On each side of a prosthetic shin a pivot pin ends in a 14 mm threaded head with a 5 mm hexagon socket, 3 mm deep. The head is flush with the metal ring round it, 21.8 mm across. Cover the socket and the thread's joint against dirt, and make the spot smooth under trousers. The cover has to stay on by itself, come off by hand tool when the workshop removes the pin, and stand no more than 3 mm above the ring. It carries no load but knocks, and meets rain and sweat from -5 to 45 °C. 3,000 pieces a year.

The socket is the only thing to hold on to, so the cap carries a hexagonal plug, 5.4 mm across flats at its root for the 5 mm socket. A socket for a 5 mm key is made 5.02 to 5.14 mm wide, and the draft narrows the plug by 0.09 mm towards its tip. In the widest socket a 5.2 mm plug would have 0.06 mm of squeeze at the root and none at the tip, which the moulding's tolerance can use up, and the cap might fall off. The 5.4 mm plug has 0.26 mm of squeeze at the root there, and still some 0.16 mm if it is moulded 0.1 mm too small. A 0.3 mm bevel round its tip leads it in. In TPU that holds it, and a blade under the edge lifts it out undamaged. The plug is 2.7 mm long and stops 0.3 mm above the socket's floor. The narrowest socket squeezes it some 0.3 mm longer, and the drilled hole under the hexagon takes what is pushed down, so the disc always seats.

The disc is 17.5 mm across. It overlaps the 14 mm thread by 1.75 mm all round and stays inside the metal ring. It stands 2.4 mm high, with a bevelled edge that does not catch on cloth.

At 3,000 a year injection moulding fits. The mould parts at the disc's flat underside, and the plug has 1° of draft.

CAD program (FreeCAD, mm):

```python
"""Pivot cap. z runs outward along the pin from the shin's middle; the face of the metal ring, on which the disc lies, is at 35.4."""

import math

import FreeCAD as App
import Part
from FreeCAD import Vector

DRAFT = 1
PIVOT_SEAT = 34.4
PIVOT_HEAD = PIVOT_SEAT + 1
KEY = 5
KEY_DEPTH = 3
PIVOT_CAP_D, PIVOT_CAP_TOP = 17.5, 37.8


def hexagon(flat, z):
    """The wire of a hexagon around the z axis from its radius to a flat, with a corner on +x."""
    r = flat / math.cos(math.radians(30))
    points = [Vector(r * math.cos(math.radians(60 * k)), r * math.sin(math.radians(60 * k)), z) for k in range(6)]
    return Part.makePolygon(points + points[:1])


rim = Part.makeCone(PIVOT_CAP_D / 2, (PIVOT_CAP_D - 0.2) / 2, PIVOT_CAP_TOP - 1 - PIVOT_HEAD, Vector(0, 0, PIVOT_HEAD))
top = Part.makeCone((PIVOT_CAP_D - 0.2) / 2, (PIVOT_CAP_D - 3) / 2, 1, Vector(0, 0, PIVOT_CAP_TOP - 1))

flat = (KEY + 0.4) / 2      # a plug, tight even in the widest socket, 5.14 mm
length = KEY_DEPTH - 0.3
plug_end = PIVOT_HEAD - length
plug = Part.makeLoft([hexagon(flat - length * math.tan(math.radians(DRAFT)), plug_end), hexagon(flat, PIVOT_HEAD)], True, True)
plug = plug.makeChamfer(0.3, [e for e in plug.Edges if abs(e.CenterOfMass.z - plug_end) < 0.01])       # leads the plug in

result = rim.multiFuse([top, plug]).removeSplitter()
Part.show(result)
```
